On the front of a robot's round shoulder, a housing must carry the operating panel and a stereo camera. Heights are from the floor, distances ahead of the robot's axis. The shoulder, 200 mm in radius and 1,221 high, is cut away along a line from 153 ahead at height 1,062 to 85 ahead at 1,199. The housing is glued to the cut edge of its 3 mm wall. The panel is 194 mm wide and 2 thick, leans back 30 degrees, has its lower edge at 1,089.5, and its face's plane passes 211 ahead at height 1,085. At the top it bends back on a radius of 28 and runs on over the shoulder's top. The camera's two ears meet the housing 184 ahead, 49 to each side, at height 1,071. Its three lenses, 28 mm apart, look 35 degrees down with a 58-degree field and must see the floor from 0.6 m ahead of themselves. Yearly need: 600.

The shape has to run from a leaning flat face into a round shoulder, with bosses and a recess behind it. Injection moulding in ABS gives all that in one 3 mm shell, pulled straight ahead and painted to match. The two edges beside the panel's bend lie along the pull, from 85 to 145 ahead, and without draft they would drag on the steel. They have half a degree. Over 60 mm that alone would widen the seam from 0.2 to 0.72 mm, with a step back to 0.2 where the recess begins. So the edges also lean outward toward the top: the seam is 0.3 mm at the shoulder, 0.6 at the bend and 0.2 again at the recess.

The panel sits flush in a recess. A ledge 2.5 mm thick, overlapping it by 7 mm, carries its edge and leaves 0.1 mm for adhesive. The ledge ends at height 1,200; above that the housing is open for the panel's bend.

The camera looks out through the chin below the panel. Three 11 mm holes are drilled along its view, 35 degrees down. The field's lower edge points 35 + 29 = 64 degrees down, so it meets the floor 1,071 / tan 64° = 522 mm ahead. Two drafted bosses, 5.8 mm across at their ends, take the ears' 2.9 mm tapping screws in 2.3 mm pilot holes. The bosses are 13 mm long. Holes 9 mm deep would do for the screws, but would leave 7.6 mm of solid plastic at the painted chin, and it would show sink marks. The holes are 12.5 mm deep and leave 4.1 mm, which is 3.3 square to the skin, close to the wall's 3. At their ends the bosses are twice the screw's diameter, with 1.75 mm of plastic round the hole; at the root, draft makes that 2 mm, two thirds of the wall.

The part in CadQuery (millimetres):

```python
"""Screen pod."""

import math
import cadquery as cq

WALL = 3  # all large covers
BOND = 0.1  # glue line
SEAM = 0.2  # between neighbouring covers
PILOT = 2.3  # for the 2.9 tapping screw
COLUMN_R = 200
SHOULDER_LOW, SHOULDER_EDGE, SHOULDER_TOP, SHOULDER_DRAFT = 1047, 1198, 1221, 1.5
CROWN = [(166, 1219.5, 30), (100, SHOULDER_TOP), (0, SHOULDER_TOP)]
CREASE = [(153, 1062), (146, 1072), (141, 1096), (137, 1125), (130, 1154), (119, 1175), (102, 1191), (85, 1199)]  # how far ahead, height
NOSE_Y, NOSE_Z, SCREEN_LEAN, POD_HALF, BROW_R = 211, 1085, 30, 105, 28
PANEL_HALF, PANEL_LOW, PANEL_T = 97, 1089.5, 2
EYE_X, EYE_D, EYE_Y, EYE_Z, EYE_DIP = 28, 11, -204, 1071, 35  # a field of 58 degrees takes in the floor from 0.52 m ahead
CAMERA_FACE, CAMERA_EARS = -184, (49, -49)


def polar(r, angle):
    return r * math.cos(math.radians(angle)), r * math.sin(math.radians(angle))


def inner_corners(points, inset):
    """The corners between the ends of a line through points, moved to its left by inset."""
    spots = [cq.Vector(p[0], p[1]) for p in points]
    normals = [cq.Vector(a.y - b.y, b.x - a.x).normalized() for a, b in zip(spots, spots[1:])]
    return [s + (m + n) * (inset / (1 + m.dot(n))) for s, m, n in zip(spots[1:], normals, normals[1:])]


LEAN = math.radians(SCREEN_LEAN)


def screen_ahead(z):
    return NOSE_Y - (z - NOSE_Z) * math.tan(LEAN)


def pod_field():
    """All that lies ahead of the crease."""
    return (
        cq.Workplane("YZ")
        .workplane(offset=-250)
        .spline([(-y, z) for y, z in CREASE])
        .lineTo(-CREASE[-1][0], 1240)
        .lineTo(-280, 1240)
        .lineTo(-280, CREASE[0][1] - 1.3)
        .close()
        .extrude(500)
    )


def crease_at(z):
    """Where the crease crosses a height: how far to the side and ahead."""
    z = min(max(z, CREASE[0][1]), CREASE[-1][1])
    (y0, z0), (y1, z1) = next((a, b) for a, b in zip(CREASE, CREASE[1:]) if z <= b[1])
    ahead = y0 + (y1 - y0) * (z - z0) / (z1 - z0)
    r = COLUMN_R - SHOULDER_DRAFT * (z - SHOULDER_LOW) / (SHOULDER_EDGE - SHOULDER_LOW)
    return math.sqrt(r * r - ahead * ahead), ahead


def blend(a, b, width):
    """The lesser of two, with the corner between them rounded."""
    return min(a, b) - max(width - abs(a - b), 0) ** 2 / (4 * width)


def pod_ahead(x, z, inset):
    """How far the pod stands ahead of the axis: the screen's face, a cheek or the chin, whichever is least."""

    def face(x, z):
        return screen_ahead(z) + 0.4

    def cheek(x, z):
        side, ahead = crease_at(z)
        return ahead + (side - x) * (screen_ahead(z) - ahead) / (side - POD_HALF)

    def chin(x, z):
        rise = (NOSE_Y - math.sqrt(COLUMN_R**2 - min(x, POD_HALF) ** 2)) / (NOSE_Z - CREASE[0][1])
        return math.sqrt(COLUMN_R**2 - min(x, 170) ** 2) + (z - CREASE[0][1]) * rise

    def inside(f):
        slopes = (f(abs(x) + 1, z) - f(abs(x) - 1, z)) / 2, (f(abs(x), z + 4) - f(abs(x), z - 4)) / 8
        return f(abs(x), z) - inset * math.hypot(1, *slopes)

    fade = min(max((crease_at(z)[0] - abs(x)) / 50, 0), 1)
    brow = max(z + inset / 2 - (SHOULDER_TOP - 18), 0) ** 2 / 30 * fade * fade * (3 - 2 * fade)
    return blend(blend(inside(face), inside(cheek), 7 - inset), inside(chin), 6 - inset) - brow


def crown_body(inset=0.0):
    """The round body under the crown, its flank drawn on outward past the pod."""
    edge, crest = (COLUMN_R - SHOULDER_DRAFT, SHOULDER_EDGE), CROWN[0][:2]
    foot = tuple(e + (e - c) * 2 for e, c in zip(edge, crest))
    flank, apex, rim = inner_corners([(foot[0], 1000), foot, *CROWN], inset)
    down, across = (flank - apex).normalized(), (rim - apex).normalized()
    reach = (CROWN[0][2] - inset) / math.tan(down.getAngle(across) / 2)
    start, end = apex + down * reach, apex + across * reach
    return (
        cq.Workplane("XZ")
        .moveTo(0, 1000)
        .lineTo(flank.x, 1000)
        .lineTo(flank.x, flank.y)
        .lineTo(start.x, start.y)
        .tangentArcPoint((end.x, end.y), relative=False)
        .lineTo(rim.x, rim.y)
        .lineTo(0, rim.y)
        .close()
        .revolve(360, (0, 0, 0), (0, 1, 0))
    )


def pod_body(inset=0.0):
    sections = []
    for z in range(CREASE[0][1] - 5, SHOULDER_TOP + 6, 5):
        side = crease_at(z)[0] + 10
        half = [0, 25, 50, 70, 84, 92, 98, 103, *(108 + (side - 108) * k / 6 for k in range(7))]
        points = [cq.Vector(x, -pod_ahead(x, z, inset), z) for x in [-x for x in half[:0:-1]] + half]
        back = [points[-1], cq.Vector(side, -30 + inset, z), cq.Vector(-side, -30 + inset, z), points[0]]
        steps = [0, 2.2, 4.4, 6.2, 7.6, 8.6, *(9.5 + 0.9 * k for k in range(9))]
        face = cq.Edge.makeSpline(points, parameters=[-s for s in steps[:0:-1]] + steps)
        sections.append(cq.Wire.assembleEdges([face, *(cq.Edge.makeLine(a, b) for a, b in zip(back, back[1:]))]))
    return cq.Workplane(obj=cq.Solid.makeLoft(sections)).intersect(crown_body(inset))


def panel_field(grow=0.0):
    """The grey panel as seen from ahead."""
    return (
        cq.Workplane("XY")
        .box(2 * (PANEL_HALF + grow), 260, 1240 - PANEL_LOW + 2 * grow, centered=(True, False, False))
        .translate((0, -260, PANEL_LOW - grow))
        .edges("|Y and <Z")
        .fillet(15 + grow)
    )


def behind_panel(inset):
    """All that lies deeper than inset behind the grey panel's face."""
    top, back = SHOULDER_TOP - inset, inset / math.cos(LEAN)
    return (
        cq.Workplane("YZ")
        .workplane(offset=-120)
        .polyline([(150, top), (back - screen_ahead(top), top), (back - screen_ahead(1070), 1070), (150, 1070)])
        .close()
        .extrude(240)
        .edges("|X")
        .edges(">Z")
        .edges("<Y")
        .fillet(BROW_R - inset)
    )


def bend_field():
    """The opening for the panel's bend, with half a degree of draft along the pull.
    Its sides lean outward toward the top, so that the seam has no step at the shoulder or the recess."""
    draft = math.tan(math.radians(0.5))
    sections = []
    for ahead in (80, 220):
        low, high = (PANEL_HALF + SEAM + (ahead - start) * draft for start in (140, 10))  # half widths at heights 1200 and 1240
        corners = [(-low, 1200), (low, 1200), (high, 1240), (-high, 1240)]
        sections.append(cq.Wire.makePolygon([cq.Vector(x, -ahead, z) for x, z in corners], close=True))
    return cq.Workplane(obj=cq.Solid.makeLoft(sections, True))


EYE_FACE = cq.Plane(origin=(0, EYE_Y, EYE_Z), xDir=(1, 0, 0), normal=(0, *polar(1, 180 + EYE_DIP)))
EYES = [(x, 0) for x in (-EYE_X, 0, EYE_X)]

# bosses for the stereo camera
cavity = pod_body(WALL)
for x in CAMERA_EARS:
    boss = cq.Solid.makeCone(
        6.5 / 2,
        6.5 / 2 - 20 * math.tan(math.radians(1)),
        20,
        cq.Vector(x, CAMERA_FACE - 20, EYE_Z),
        cq.Vector(0, 1, 0),
    )
    cavity = cavity.cut(cq.Workplane(obj=boss))

# deeper than the screws need, against sink marks in the chin
pilots = (
    cq.Workplane("XZ", origin=(0, CAMERA_FACE, EYE_Z))
    .pushPoints([(x, 0) for x in CAMERA_EARS])
    .circle(PILOT / 2)
    .extrude(12.5)
)

pod = pod_body().cut(cavity).cut(pilots).intersect(pod_field())

# carries the panel
ledge = (
    panel_field(3)
    .intersect(
        cq.Workplane("XY", origin=(0, 0, PANEL_LOW - 2)).box(800, 800, 1200 - (PANEL_LOW - 2), centered=(True, True, False))
    )
    .intersect(behind_panel(PANEL_T + BOND))
    .cut(behind_panel(PANEL_T + 2.6))
)

eyes = cq.Workplane(EYE_FACE).workplane(offset=-12).pushPoints(EYES).circle(EYE_D / 2).extrude(17)

pod = (
    pod.union(ledge)
    .cut(panel_field(SEAM).cut(behind_panel(PANEL_T + BOND)))
    .cut(panel_field(-7))
    .cut(bend_field())
    .cut(eyes)
)

result = pod
```
